Please design the front cover of a 32 mm clean-room air cylinder. z runs inward from its outer face.

The tube, 45 mm square with a 14 mm port strip whose top is 27 mm above the axis, begins at z = 10. Its bore is 32 mm; air enters it at the top between z = 22 and 24.4. The piston must stop at z = 25.2. A 16 mm rod passes through.

The cover holds a U-cup 16 x 21 x 2.6, an O-ring 29.5 x 1.5, and a bush 18.05 mm outside and 7.5 mm long, with a 20 mm collar of 3.5 mm, which the piston side must be able to push home. Four M2.5 x 12 screws go on 32.4 by 18.4 mm, 5.5 mm into the tube; four M5 bolts on a 34 mm square.

Particles from the rod must be drawn off at 12 L/min through an M5 fitting on the strip. Proof load is 1.2 kN.

The flange follows the tube's outline, so I cut it from an extruded 6063-T6 bar and turn the rest. Spigot, bush seat and seal grooves come from one chucking, which keeps the rod central in the bore.

The spigot is 31.94 mm and ends at z = 24 with a 1.5 mm chamfer, so air can enter past it. A 27 mm boss goes on to 25.2 mm and takes the piston's blow; the bush ends 0.2 mm short of it. The O-ring groove, 29.6 mm, squeezes the cord by a fifth.

The U-cup sits at z = 8 to 11. Outside it an 18.4 mm ring of room surrounds the rod, widened to 20.4 mm for 3 mm of its length. A 1.5 mm drilling joins it to the M5 port. Room air enters by a 16.4 mm hole, at least 10 mm² of gap against 1.8 mm² of drilling, so it is drawn in all round. Screw heads sink 3.5 mm, which gives the 5.5 mm of thread.

The part in build123d (millimetres):

```python
"""Rod cover."""

from math import radians, tan
from build123d import *

BORE = 32
ROD_SIZE = 16
SIDE, CORNER_D = 45, 60  # the square, and the circle that cuts its corners
FLANGE_T = 10
EDGE = 0.3  # usual chamfer and lead-in
M5 = (5, 0.8)
RECESS_DEPTH, RECESS_W = 3, 22.4  # three sides are sunk between the lobes, with flanks at 45 degrees
RECESS_SIDES = (0, 180, 270)  # left, right and underside; the port strip is on the fourth side
RAIL_W, RAIL_MOUTH, RAIL_LIP = 8, 3.6, 1
RAIL_SLOT_W, RAIL_SLOT_H = 5.8, 2.3  # takes a DIN 562 M3 square nut
STRIP_W, STRIP_H = 14, 4.5
PORT_FACE = SIDE / 2 + STRIP_H  # above the bore's axis
GROOVE_AT, GROOVE_MOUTH, GROOVE_D, GROOVE_SUNK = 10.5, 3.6, 4.2, 1.8  # for round 4 mm switches
SECTION_R = 0.3
BOLT_PITCH, BOLT_HOLE, BOLT_SINK_D, BOLT_SINK_L = 34, 5.5, 9, 7  # four M5 mounting bolts, whose heads sink at either end
SCREW_PITCH = (32.4, 18.4)
SCREW_HOLE = 2.8
SCREW_SINK_D = 4.8
SCREW_SINK_L = 3.5
SPIGOT_D, SPIGOT_END, SPIGOT_CHAMFER = BORE - 0.06, 24, 1.5
STOP_D, COVER_L = 27, 25.2
GASKET_GROOVE_D = 29.6
GASKET_GROOVE_Z = 18.5
GASKET_GROOVE_W = 2
LIP_D = 16.4  # room air is drawn in through this gap round the rod, which also backs the rod seal
OUTER_GROOVE_D, OUTER_GROOVE_Z = 20.4, 0.9
SEAL_GROOVE_D, SEAL_GROOVE_Z, SEAL_GROOVE_W = 21, 8, 3
BUSH_SEAT_D, BUSH_Z, COLLAR_SEAT_D, COLLAR_Z = 18, 14, 20.4, 21.5
SUCTION_Z, SUCTION_THREAD_L, SUCTION_DRILL, SUCTION_L, SUCTION_D = 5.5, 6, 4.2, 14.8, 1.5
COLLECTOR_D, COLLECTOR_END = 18.4, SEAL_GROOVE_Z - 1  # a ring of room round the rod, in front of the seal, that the suction drilling draws from
COVER_OUT = [(SPIGOT_D, FLANGE_T), (SPIGOT_D, SPIGOT_END - SPIGOT_CHAMFER),
             (SPIGOT_D - 2 * SPIGOT_CHAMFER, SPIGOT_END), (STOP_D, SPIGOT_END), (STOP_D, COVER_L - EDGE), (STOP_D - 2 * EDGE, COVER_L)]
COVER_IN = [(LIP_D + 2 * EDGE, 0), (LIP_D, EDGE), (LIP_D, BUSH_Z - 0.5), (BUSH_SEAT_D, BUSH_Z - 0.5), (BUSH_SEAT_D, COLLAR_Z - EDGE),
            (BUSH_SEAT_D + 2 * EDGE, COLLAR_Z), (COLLAR_SEAT_D, COLLAR_Z), (COLLAR_SEAT_D, COVER_L - EDGE), (COLLAR_SEAT_D + 2 * EDGE, COVER_L)]


def half_section(outside, inside=None):
    """Half the section of a round piece, between two contours."""
    inside = inside or [(0, outside[0][1]), (0, outside[-1][1])]
    with BuildSketch(Plane.XZ) as sketch:
        with BuildLine():
            Polyline(*[(d / 2, z) for d, z in outside + inside[::-1]], close=True)
        make_face()
    return sketch.sketch


def band(d0, d1, z, width):
    """Half the section of a groove or a plain ring."""
    return half_section([(d1, z), (d1, z + width)], [(d0, z), (d0, z + width)])


def drilled(d, depth, tip=118):
    """Half the section of a blind hole that ends in the drill's point, from z = 0 downward."""
    with BuildSketch(Plane.XZ) as sketch:
        with BuildLine():
            Polyline((0, 0), (d / 2, 0), (d / 2, -depth), (0, -depth - d / 2 / tan(radians(tip / 2))), close=True)
        make_face()
    return sketch.sketch


def extruded_section(rails):
    """The outline of the extrusion; the port strip points to +y."""
    half, floor = SIDE / 2, SIDE / 2 - RECESS_DEPTH
    with BuildSketch() as sketch:
        Rectangle(SIDE, SIDE)
        Circle(CORNER_D / 2, mode=Mode.INTERSECT)
        for angle in RECESS_SIDES:
            with Locations(Rotation(0, 0, angle)):
                Polygon((floor, RECESS_W / 2), (floor, -RECESS_W / 2), (half, -RECESS_W / 2 - RECESS_DEPTH), (half, RECESS_W / 2 + RECESS_DEPTH), align=None, mode=Mode.SUBTRACT)
                if rails:
                    with Locations((half, 0)):
                        Rectangle(RECESS_DEPTH, RAIL_W, align=(Align.MAX, Align.CENTER))
                        Rectangle(RAIL_LIP, RAIL_MOUTH, align=(Align.MAX, Align.CENTER), mode=Mode.SUBTRACT)
                    with Locations((half - RAIL_LIP, 0)):
                        Rectangle(RAIL_SLOT_H, RAIL_SLOT_W, align=(Align.MAX, Align.CENTER), mode=Mode.SUBTRACT)
        with Locations((0, half)):
            Rectangle(STRIP_W, STRIP_H, align=(Align.CENTER, Align.MIN))
        with Locations((-GROOVE_AT, half - GROOVE_SUNK), (GROOVE_AT, half - GROOVE_SUNK)):
            Circle(GROOVE_D / 2, mode=Mode.SUBTRACT)
            Rectangle(GROOVE_MOUTH, GROOVE_SUNK, align=(Align.CENTER, Align.MIN), mode=Mode.SUBTRACT)
        fillet([v for v in sketch.vertices() if max(abs(v.X), abs(v.Y)) > half - 0.1 and Vector(v).length < CORNER_D / 2 - 0.1], SECTION_R)
    return sketch.sketch


def port_plane(z):
    """The top of the port strip, at z along the tube or the cover."""
    return Plane((0, PORT_FACE, z), x_dir=(1, 0, 0), z_dir=(0, 1, 0))


def corner_holes():
    return GridLocations(BOLT_PITCH, BOLT_PITCH, 2, 2)


def screw_holes():
    return GridLocations(*SCREW_PITCH, 2, 2)


with BuildPart() as cover:
    extrude(extruded_section(rails=False), FLANGE_T, dir=(0, 0, 1))
    revolve(half_section(COVER_OUT), Axis.Z)
    revolve(band(GASKET_GROOVE_D, BORE, GASKET_GROOVE_Z, GASKET_GROOVE_W), Axis.Z, mode=Mode.SUBTRACT)
    revolve(half_section(COVER_IN), Axis.Z, mode=Mode.SUBTRACT)
    revolve(band(ROD_SIZE, OUTER_GROOVE_D, OUTER_GROOVE_Z, SEAL_GROOVE_W), Axis.Z, mode=Mode.SUBTRACT)
    revolve(band(ROD_SIZE, SEAL_GROOVE_D, SEAL_GROOVE_Z, SEAL_GROOVE_W), Axis.Z, mode=Mode.SUBTRACT)
    revolve(band(ROD_SIZE, COLLECTOR_D, OUTER_GROOVE_Z, COLLECTOR_END - OUTER_GROOVE_Z), Axis.Z, mode=Mode.SUBTRACT)
    with Locations(Plane.XY.rotated((180, 0, 0))):
        with corner_holes():
            CounterBoreHole(BOLT_HOLE / 2, BOLT_SINK_D / 2, BOLT_SINK_L)
        with screw_holes():
            CounterBoreHole(SCREW_HOLE / 2, SCREW_SINK_D / 2, SCREW_SINK_L)
    with Locations(port_plane(SUCTION_Z)):  # M5 suction port, opening on the rod outside the seal
        CounterSinkHole(M5[0] / 2, M5[0] / 2 + EDGE, SUCTION_THREAD_L, 90)
        Hole(SUCTION_D / 2, PORT_FACE - LIP_D / 2 + 1)
    revolve(port_plane(SUCTION_Z) * drilled(SUCTION_DRILL, SUCTION_L), Axis((0, 0, SUCTION_Z), (0, 1, 0)), mode=Mode.SUBTRACT)

result = cover.part
```
